Two identical straps hold a satellite receiver down in its tray on a small quadcopter. Design one of them.

The tray's rim is the datum plane, and the receiver's centre line is y = 0. The receiver is 18 mm wide, and its ceramic antenna stands 1 mm above the rim. On each side, at y = ±12.3, there is a boss 4.4 mm across, level with the rim, for a 2 mm self-tapping screw with a 3.4 mm flat head. The next pair of bosses is 8.2 mm away along the tray. Midway between the two pairs, on the centre line, the antenna has a solder bump 2.6 mm across, which stands 0.5 mm above its face; the straps must pass beside it.

The strap crosses the antenna's face, so it mustn't disturb reception. In a crash the receiver pulls outward with 10 N, shared by the two straps. It must not rattle, even if the parts vary a little. That makes 100 a year.

Metal across the antenna would upset it, so this is a plastic strip, sintered in PA12.

It is 4 mm wide and 1.4 mm thick, and steps up from two feet to a flat bridge 1 mm above the rim. The flat runs to y = ±9.2, just past the antenna's edges. The strap's side passes the solder bump with 8.2 / 2 - 4 / 2 - 2.6 / 2 = 0.8 mm to spare. With 5 N in the middle of a 24.6 mm span the moment is 31 N·mm. Over W = 4 x 1.4² / 6 = 1.3 mm³ that is 24 MPa, and the real load is spread wider.

Against rattle, the feet stay 0.2 mm above the bosses when the bridge touches the antenna. Unless the parts vary by more than that, the screws pull the bridge down before the feet can bottom.

The holes are 2.3 mm, free for the 2 mm screws, and the ends are rounded at R1.5.

The part in CadQuery (millimetres):

```python
"""Tray clamp. A strip that steps up over the patch antenna."""

import cadquery as cq

M2_CLEAR = 2.3
GPS_PROUD = 1
TRAY_SCREW_Y = 12.3
CLAMP_W, CLAMP_T, CLAMP_ARCH_Y = 4, 1.4, 9.2
CLAMP_GAP = 0.2  # under each foot, so that the screws always draw the clamp onto the patch

foot_y, end_y = TRAY_SCREW_Y - CLAMP_W / 2 + 0.2, TRAY_SCREW_Y + CLAMP_W / 2
under = [(-end_y, CLAMP_GAP), (-foot_y, CLAMP_GAP), (-CLAMP_ARCH_Y, GPS_PROUD), (CLAMP_ARCH_Y, GPS_PROUD), (foot_y, CLAMP_GAP), (end_y, CLAMP_GAP)]
clamp = (
    cq.Workplane("YZ")
    .polyline(under + [(y, z + CLAMP_T) for y, z in reversed(under)])
    .close()
    .extrude(CLAMP_W / 2, both=True)
    .edges("|Z")
    .fillet(1.5)
    .copyWorkplane(cq.Workplane("XY", origin=(0, 0, GPS_PROUD + CLAMP_T)))
    .pushPoints([(0, -TRAY_SCREW_Y), (0, TRAY_SCREW_Y)])
    .hole(M2_CLEAR)
)

result = clamp
```
